Three of these pins per robot, 2,400 a year, back up a bolted joint if it slips in a crash. They stand on a 74 mm bolt circle and pass through three pieces. Datum: the gearbox's output face. Behind it is a steel shaft, 27 thick, with 9.98 holes, then a crank, 22 thick, with 10.03 holes. In front, the gearbox has 10.03 holes, 17 deep. The gearbox is bought, and the distance between its holes along the circle scatters by 0.08 mm either way; a separate pilot centres it. Any gearbox from stock must slide on by hand, without reaming. A crash of 1,500 N m puts 13.5 kN on each pin, along the bolt circle. The shaft and crank are our own parts, and their holes line up well.

A full round head would bind in holes that scatter, yet the force acts only along the bolt circle. So the head is a diamond, with two lands about 3 mm wide along the circle and flats, 7.4 across, that free it radially. The lands measure 9.95, which leaves 0.08 mm of play in a 10.03 hole.

The pin is 60 mm long. Its round shank, 10.01, is pressed into the shaft and reaches 19 mm into the crank. The head is 15 long: 14 stand in the gearbox, and its shoulder lies 1 mm below the joint, so the thicker shank never enters the bought hole.

In a crash the head's 56 mm² see 13,500 / 56 = 241 MPa in shear, about half of what the steel bears before it yields. I turn the pin from 42CrMo4 bar, bought tempered to 32 HRC, mill four flats, then grind shank and lands.

The model, in FreeCAD:

```python
"""Crank diamond pin. The shank's end in the crank is at z = 0 and the head points up; the gearbox's output face lies at z = 46.
The two lands, along y, are set along the bolt circle."""

import FreeCAD as App
import Part
from FreeCAD import Vector

DOWEL_D = 10.01
CRANK_PIN_L = 60
DIAMOND_D = 9.95
DIAMOND_L = 15
DIAMOND_FLATS, DIAMOND_FLANK, DIAMOND_PASS = 7.4, 30, 11  # across the flats, their angle, and the width that the mill clears beside each
CHAMFER = 1


def diamond_profile(length):
    """A dowel's shank, and a head that is a little thinner."""
    return [
        (0, 0),
        (DOWEL_D / 2 - CHAMFER, 0),
        (DOWEL_D / 2, CHAMFER),
        (DOWEL_D / 2, length - DIAMOND_L - 1),
        (DIAMOND_D / 2, length - DIAMOND_L),
        (DIAMOND_D / 2, length - CHAMFER),
        (DIAMOND_D / 2 - CHAMFER, length),
        (0, length),
    ]


def diamond_flats(length):
    """Four flats leave two lands of the head, along y."""
    width = DIAMOND_FLATS + DIAMOND_PASS
    corner = Vector(DIAMOND_FLATS / 2, -width / 2, length - DIAMOND_L)
    flat = Part.makeBox(DIAMOND_PASS, width, DIAMOND_L, corner)
    return [flat.rotated(Vector(0, 0, 0), Vector(0, 0, 1), turn + way * DIAMOND_FLANK) for turn in (0, 180) for way in (1, -1)]


profile = diamond_profile(CRANK_PIN_L)
cuts = diamond_flats(CRANK_PIN_L)

points = [Vector(r, 0, z) for r, z in profile]
section = Part.Face(Part.makePolygon(points + points[:1]))
piece = section.revolve(Vector(0, 0, 0), Vector(0, 0, 1), 360)

result = piece.cut(cuts).removeSplitter()
Part.show(result)
```
